In a robot's small joint drive, a hollow shaft joins the motor's rotor to the sun pinion of the gearing. Distances run rearward from the rear face of the front ball bearing, which sits on the pinion.

- The shaft backs that bearing's inner ring, 15 mm inside and 17.9 mm outside.
- The pinion's steel shank is 11 mm across, with a straight knurl to 11.08 mm, and reaches 5.5 mm.
- The rotor ring has a 26 mm bore and lies from 0.5 to 14.5 mm.
- The rear ball bearing, 15 x 21 x 4 mm, starts at 16.5 mm; its inner ring is tight.
- An 8 mm cable tube runs through at another speed and must not be touched.
- A fixed boss, 24.6 mm outside, surrounds the rear bearing from 16.5 mm on. A magnet on the tube starts at 23.6 mm.
- Peak torque 1.2 N m, about 3,800 rpm.
- 8,000 a year.

Everything here is round and must run true, so I turn the shaft from 7075, which is light for a part that is always accelerating.

The shaft is 21 mm long. Its front is a 17 mm barrel, which touches only the front bearing's inner ring. An 11 mm bore, 6 mm deep, takes the pinion's shank; the steel knurl bites into 3 mm of aluminium wall. Behind it the bore narrows to 8.6 mm, 0.3 mm clear of the cable tube all round.

The rotor is bonded on a seat of 25.97 mm, 8 mm long, against a 29 mm shoulder. At 1.2 N m the adhesive sees 92 N over 650 mm², or 0.14 MPa, so the seat needn't run the rotor's full length. The shoulder is 1.2 mm thick and stays 0.8 mm short of the fixed boss.

The rear journal is 15.005 mm, a light press, behind a second 17 mm shoulder.

The model, in CadQuery:

```python
"""Small rotor shaft. z = 0 is the drive's output face, and rearward is -z. The front bearing's rear face, from which the brief counts, is z = -29."""

import cadquery as cq


class Size:
    """One size of joint module. Its output face is z = 0, and depths count back from there.
    hub to coil: the motor; tube: the cable tube."""
    stack_at = property(lambda m: m.gear_end + 0.5 + m.coil)
    coil_end = property(lambda m: m.stack_at + m.stack + m.coil)

    def __init__(self, hub, stack, coil, gear_end, tube):
        self.hub, self.stack, self.coil, self.gear_end, self.tube = hub, stack, coil, gear_end, tube


SMALL = Size(hub=26, stack=14, coil=4, gear_end=25, tube=8)
JOURNAL = 15
JOURNAL_W = 4
JOURNAL_K5 = 15.005
SHAFT_PLAY = 0.6
SHANK_L = 5.5


def outline_of(profile):
    """(radius, z) points of a turned profile, given as (diameter, depth) or (diameter, depth, chamfer)."""
    plain, points = [cq.Vector(p[0] / 2, -p[1]) for p in profile], []
    for k, (corner, p) in enumerate(zip(plain, profile)):
        ends = (plain[k - 1], plain[(k + 1) % len(plain)])
        points += [corner + (end - corner).normalized() * p[2] for end in ends] if len(p) > 2 else [corner]
    return [(p.x, p.y) for p in points]


def turned(profile):
    return cq.Workplane("XZ").polyline(outline_of(profile)).close().revolve(360, (0, 0), (0, 1))


def sun_shank(m):
    return min(m.tube + 3, JOURNAL - 0.4)


def shaft_profile(m):
    nose, web, tail, bore = m.gear_end + JOURNAL_W, m.stack_at + m.stack, m.coil_end - 2, m.tube + SHAFT_PLAY
    end = tail + JOURNAL_W + 0.5
    return [(sun_shank(m), nose, 0.3), (17, nose), (17, web - 8), (m.hub - 0.03, web - 8, 0.3), (m.hub - 0.03, web), (m.hub + 3, web), (m.hub + 3, web + 1.2), (17, web + 1.2), (17, tail),
            (JOURNAL_K5, tail), (JOURNAL_K5, end, 0.3), (bore, end), (bore, nose + SHANK_L + 0.5), (sun_shank(m), nose + SHANK_L + 0.5)]


m = SMALL

result = turned(shaft_profile(m))
```
